The positioner's cradle is a half drum about the tilt axis, and its rear upper part needs a wall. Give angles from straight down toward the rear, with the table level.

Two end plates of 743 mm radius stand with their inner faces at x ±618. The removable belly cover ends just short of 62 degrees and should lie flush with your piece, over a shared strip behind the joint. The deck's top edge is at 95 degrees.

A 22 mm rim lies over each end plate and inboard to x ±510, and should rest on your piece too. Its chain pulls up to 210 kN at 783 mm radius, centred at x ±585. A switch cam is screwed on with two M5 screws at x −168 and −132, at 71 degrees. Dust and spatter outside. Ten a year.

First, does the chain size this wall? It presses 210,000/783 = 268 N on each millimetre of arc, 33 mm inboard of the end plate. Spread over the rim's width, that bends the 22 mm rim to about 130 MPa at the end plate's inner face, which it could carry alone. So the skin only has to back the rim, close the drum and hold the cam.

That allows thin sheet: 4.8 mm of S235, which still gives an M5 screw six threads. It is laser-cut flat and rolled to 743 mm outside, the end plates' own radius, so the rims bed on both.

It is 1,236 mm wide to fit between the end plates, and runs from 62 to just under 95 degrees, about 426 mm of arc. Its lower edge is welded to the strip, and the belly cover closes against it.

The part in CadQuery (millimetres):

```python
"""Rear skin."""

import math
import cadquery as cq

T5 = 4.76
T32 = 31.75


def polar(r, angle):
    return r * math.cos(math.radians(angle)), r * math.sin(math.radians(angle))


DRUM_R = 743
RIM_END = 94.87
CAMS = [(-150, 71), (-297, -20), (-230, -66)]
CAM_SCREWS = (-18, 18)
CAM_TAPS = [[(x + dx, a) for dx in CAM_SCREWS] for x, a in CAMS]
SECTOR_X = 650
DRUM_IN = SECTOR_X - T32
SKIN_SEAM, SKIN_W = 62, 2 * DRUM_IN
REAR_SKIN = (DRUM_R, T5, SKIN_SEAM, RIM_END, SKIN_W)


def on_drum(x, angle, r=DRUM_R):
    """On the drum at an angle from its lowest line, with z pointing out."""
    y, z = polar(1, angle - 90)
    return cq.Plane(origin=(x, r * y, r * z), xDir=(1, 0, 0), normal=(0, y, z))


def arc_band(r0, r1, a0, a1):
    """Part of a ring, between angles from straight down."""
    inner, outer = ([polar(r, a - 90) for a in (a0, (a0 + a1) / 2, a1)] for r in (r0, r1))
    return (
        cq.Workplane("YZ")
        .moveTo(*outer[0])
        .threePointArc(outer[1], outer[2])
        .lineTo(*inner[2])
        .threePointArc(inner[1], inner[0])
        .close()
    )


def rolled(r, t, a0, a1, width, *groups):
    """Sheet rolled about x to the outside radius r, with groups of holes ((x, angle), diameter)."""
    sheet = arc_band(r - t, r, a0, a1).extrude(width / 2, both=True)
    for places, d in groups:
        for x, a in places:
            sheet = sheet.cut(cq.Workplane(on_drum(x, a, r)).circle(d / 2).extrude(-(t + 1)))
    return sheet


result = rolled(*REAR_SKIN, (CAM_TAPS[0], 5))
```
